- A cross-wall inside the end of a box girder, 480 needed a year.
- It keeps the girder's section square, and passes a cross beam's push from the inner web to the outer one.
- The webs' inner faces are 220 mm apart.
- The girder's top flange lies 390 mm above the plate that closes it below.
- The cross beam's web, 15 mm thick, meets the girder's outside in the same plane as this wall.
- A fillet weld of 6 mm already runs along the corner between the inner web and the top flange when it goes in.
- The beam brings about 12 kN of vertical load.
- The box is closed by welding afterwards, and painted outside only.

Since the wall continues the line of the cross beam's web, I give it the same 15 mm thickness, so the push goes straight across the box. It is a plain laser-cut rectangle of S235, 220 × 390 mm, that fills the girder's section.

The four corners are cut off by 20 mm. A square corner would land on the 6 mm fillet and hold the plate off the web. The cut corners also let air pass along the box while it is welded shut.

The two upright edges keep 350 mm for welding to the webs. At 12 kN the shear there is 12,000/(350 × 15) = 2.3 MPa, so the wall is sized by the beam that it meets and by stiffness, not by strength. It needs no holes or bends.

The model, in build123d:

```python
"""End diaphragm."""

from functools import cache
from build123d import *

DECK_T = 15
DECK_HEIGHT = 740
TREAD_R, FLANGE_R, WHEEL_X = 175, 190, 745
RAIL_Z = FLANGE_R - TREAD_R  # off its track, the cart stands on its wheel flanges
AXLE_Z = FLANGE_R
DECK_Z = RAIL_Z + DECK_HEIGHT
UNDER_Z = DECK_Z - DECK_T
PLATE_T = 15
HEAVY_T = 20
SNIPE = 20
WEB_OUT = 870
WEB_IN = 2 * WHEEL_X - WEB_OUT
WEB_TOP = UNDER_Z - HEAVY_T
NOTCH = 125
SEAT_Z = AXLE_Z + NOTCH


def diaphragm(height):
    with BuildPart() as plate:
        with BuildSketch() as sketch:
            Rectangle(WEB_OUT - WEB_IN - 2 * PLATE_T, height, align=(Align.CENTER, Align.MAX))
            chamfer(sketch.vertices(), SNIPE)  # snipes clear the long seams and vent the box
        extrude(amount=PLATE_T)
    return plate.part


@cache
def make_end_diaphragm():
    return diaphragm(WEB_TOP - SEAT_Z - PLATE_T)


result = make_end_diaphragm()
```
